Between the front cover and the body of a small air cylinder we need one part that does three jobs: keep the rod seal in place, seal the joint, and stop the piston at the end of its outward stroke.

Datum is the body's front face, on the rod axis.

- Forward: the cover has a recess of 11.2 mm H7, its floor 2.5 mm from the datum. On that floor lies a bush flange, 9.4 mm across and 1.5 mm thick.
- Rearward: the body has an 11 mm seat, 4.8 mm deep, with a 1.2 mm air hole centred at 4 mm. The stop face must be at 3.2 mm.
- Through the middle: a 4.97 mm rod.
- Seals: U-cup 5 x 8 x 2 mm, O-ring 9 x 1 mm.

A rubber ring strikes the stop with up to 900 N. The part must stay in the cover while the cylinder is put together, and let the cover close on the body. 10,000 a year, air at 7 bar.

All the shapes are round and several must share one axis, so it is turned from C360 brass bar. Head, pilot and seal pocket are cut in one chucking.

The head is 11.23 mm js6. In the H7 recess it is 0.006 to 0.036 mm tight, so it holds by itself. It bears on the recess floor and ends 0.1 mm short of the body, so the cover closes first.

A 9.6 mm counterbore, 1.6 mm deep, clears the bush flange. Behind it an 8 mm pocket gives the 2 mm U-cup a length of 2.2 mm, shut in by the flange.

The spigot is 10.96 mm across, for 0.04 mm of play in the seat. A groove of 9.4 mm squeezes the O-ring by 20%.

The nose ends at 3.2 mm, short of the air hole. It keeps 2 mm of brass behind the stop face, and its 5.3 mm bore stays clear of the rod.

The model, in build123d:

```python
"""Seal holder. Holds the rod seal and the front O-ring; its nose is the outer stop, and its head bears on the cover. z = 0 is the body's front face."""

import math
from build123d import *

PILOT_PLAY = 0.04
HOLDER_PRESS = 0.03
EDGE_BREAK = 0.2
LEAD_IN = 0.3
SEAL_LEAD = 30  # lead-in angle, from the axis, of the head, the counterbore for the bush's flange and the rod seal's pocket
SEAT_D = 11
SPIGOT_D = SEAT_D - PILOT_PLAY
SPIGOT_L = 3.2
RING_AT = 1.7
RING_GROOVE_D, RING_GROOVE_W = 9.4, 1.4
FLANGE_T = 1.5
HEAD_ROOM_D, HEAD_DEPTH = 11.2, 2.5  # its recess in the front cover
HEAD_D = HEAD_ROOM_D + HOLDER_PRESS
FLANGE_ROOM_D = 9.6
END_PLAY = 0.1  # behind the head and behind the bush's flange, so that the head seats in the cover and the cover on the body
HOLDER_BORE = 5.3
CUP_D = 8
CUP_POCKET = 2.2


def tan(degrees):
    return math.tan(math.radians(degrees))


def half_section(points):
    """Sketch through (radius, z) points, to revolve about Z."""
    with BuildSketch(Plane.XZ) as section:
        with BuildLine():
            Polyline(*points, close=True)
        make_face()
    return section.sketch


def spigot_outline():
    """(radius, depth) along a spigot: pilot, O-ring groove, land with its lead-in."""
    r = SPIGOT_D / 2
    near, far = RING_AT - RING_GROOVE_W / 2, RING_AT + RING_GROOVE_W / 2
    return [(r, 0), (r, near), (RING_GROOVE_D / 2, near), (RING_GROOVE_D / 2, far), (r, far), (r, SPIGOT_L - LEAD_IN), (r - LEAD_IN, SPIGOT_L)]


def holder_inside():
    """(radius, z) from the head's face inward: room for the bush's flange, pocket of the rod seal."""
    seat, floor = FLANGE_T + END_PLAY - HEAD_DEPTH, FLANGE_T + CUP_POCKET - HEAD_DEPTH
    return [(FLANGE_ROOM_D / 2 + LEAD_IN * tan(SEAL_LEAD), -HEAD_DEPTH), (FLANGE_ROOM_D / 2, LEAD_IN - HEAD_DEPTH), (FLANGE_ROOM_D / 2, seat),
            (CUP_D / 2 + LEAD_IN, seat), (CUP_D / 2, seat + LEAD_IN / tan(SEAL_LEAD)), (CUP_D / 2, floor), (HOLDER_BORE / 2, floor)]


with BuildPart() as holder:
    revolve(half_section([
        (HEAD_D / 2 - LEAD_IN * tan(SEAL_LEAD), -HEAD_DEPTH), (HEAD_D / 2, LEAD_IN - HEAD_DEPTH), (HEAD_D / 2, -END_PLAY),
        (SPIGOT_D / 2, -END_PLAY), *spigot_outline()[1:],
        (HOLDER_BORE / 2 + EDGE_BREAK, SPIGOT_L), (HOLDER_BORE / 2, SPIGOT_L - EDGE_BREAK), *holder_inside()[::-1]]), Axis.Z)

result = holder.part
```
